A robot's lifting neck slides on four fixed carriages; this part holds them. Datum: the carriages' back plane (y = 0, rearward positive), the mounting plate's top (z = 0) and the centreline.
- Carriages: M4 threads at x ±53, z 13, 33, 91 and 111.
- Plate: M4 threads at x ±48, y 21.5 and 61.5.
- The lift screw stands at y 39.5. The part is lowered over its end, which carries a 22 mm bearing. A 56 mm bearing cap then seats round it with three M4 screws on a 47 mm circle, one rearmost.
- A collar rests on top at z 123, with M4 screws at x ±20, y 4.
- Above z 100, only 13 mm behind the datum and 160 mm of width are free.
- If the neck jams, the screw pushes with 200 N, 45 mm behind the carriages' middle.
- 200 a year.

The carriages need an upright face square to the plate, and the bearing cap a level one beside it. An aluminium angle gives both in one piece. It is sawn 130 mm wide from 6061-T6, and its two outer faces are milled square, because any lean would make the guides bind. The foot's top is milled level for the cap, and the inside corner is cleared to a radius of 1 mm at most: the root of a bought angle can be as round as its wall is thick, and the heads of the lowest carriage screws start only 1.2 mm above the foot.

Both legs are 8 mm thick. A jam gives 200 x 45 = 9,000 N mm, or 7 MPa across the lowest pair of holes, and the upper carriages move by about 0.1 mm. The leg and its button-head screws stay within the 13 mm left by the collar.

The foot reaches 75 mm back, past the rear screws. Its 24 mm bore lets the 22 mm bearing through, and the cap's three threads are in the foot. The upright is 123 mm high and carries the collar on its top edge, where M4 threads 12 deep leave 2 mm of metal on either side.

The model, in build123d:

```python
"""Guide tower."""

import math
from build123d import *

TOP_Z = 781
PLATE_T = 6
TOP_TOP = TOP_Z + PLATE_T
NECK_D = 64
NECK_Y = 40
RAIL_X = 53
RAIL_H = 9.5
RAIL_Y = NECK_Y + NECK_D / 2
CARRIAGE_Z, CARRIAGE_PITCH = (810, 888), 20
TOWER_Y, TOWER_W, TOWER_H, TOWER_FOOT, TOWER_T = RAIL_Y + RAIL_H + 1, 130, 123, 75, 8
TOWER_SCREWS, TOWER_BORE = [(x, y) for x in (-48, 48) for y in (104, 144)], 24
SCREW_Y = 122
COLLAR_SCREWS = [(x, TOWER_Y + TOWER_T / 2) for x in (-20, 20)]  # into the guide tower
PITCH = {2.5: 0.45, 3: 0.5, 4: 0.7, 5: 0.8, 6: 1, 8: 1.25}
CLEAR = {2.5: 2.9, 3: 3.4, 4: 4.5, 5: 5.5, 6: 6.6, 8: 9}
SIDES = (-1, 1)


def circle_of(count, across, start=0):
    return [(across / 2 * math.cos(math.radians(start + 360 * k / count)), across / 2 * math.sin(math.radians(start + 360 * k / count))) for k in range(count)]


def moved_by(points, x, y):
    return [(x + u, y + v) for u, v in points]


CAP_SCREWS = circle_of(3, 47, 90)


def level(z):
    return Plane.XY.offset(z)


def facing(y, way):
    """An upright face at y that looks along way x Y; its own x runs along -way x X, and its own y runs up."""
    return Plane((0, y, 0), x_dir=(-way, 0, 0), z_dir=(0, way, 0))


def holes(face, points, d, depth):
    add([Solid.make_cylinder(d / 2, depth, Plane(face.from_local_coords((u, v, -depth)), z_dir=face.z_dir)) for u, v in points], mode=Mode.SUBTRACT)


def tapped(face, points, d, depth):
    """Blind threads, drilled three pitches deeper."""
    holes(face, points, d, depth)
    holes(face, points, d - PITCH[d], depth + 3 * PITCH[d])


CARRIAGE_SCREWS = [(s * RAIL_X, z + j * CARRIAGE_PITCH / 2) for s in SIDES for z in CARRIAGE_Z for j in SIDES]

foot = level(TOWER_T)
with BuildPart() as tower:
    with BuildSketch(Plane.YZ):
        Polygon((0, 0), (TOWER_FOOT, 0), (TOWER_FOOT, TOWER_T), (TOWER_T, TOWER_T), (TOWER_T, TOWER_H), (0, TOWER_H), align=None)
    extrude(amount=TOWER_W / 2, both=True)
    holes(facing(TOWER_T, 1), moved_by(CARRIAGE_SCREWS, 0, -TOP_TOP), CLEAR[4], TOWER_T)
    holes(foot, moved_by(TOWER_SCREWS, 0, -TOWER_Y), CLEAR[4], TOWER_T)
    holes(foot, moved_by(CAP_SCREWS, 0, SCREW_Y - TOWER_Y), 4, TOWER_T)
    holes(foot, [(0, SCREW_Y - TOWER_Y)], TOWER_BORE, TOWER_T)
    tapped(level(TOWER_H), moved_by(COLLAR_SCREWS, 0, -TOWER_Y), 4, 12)

result = tower.part
```
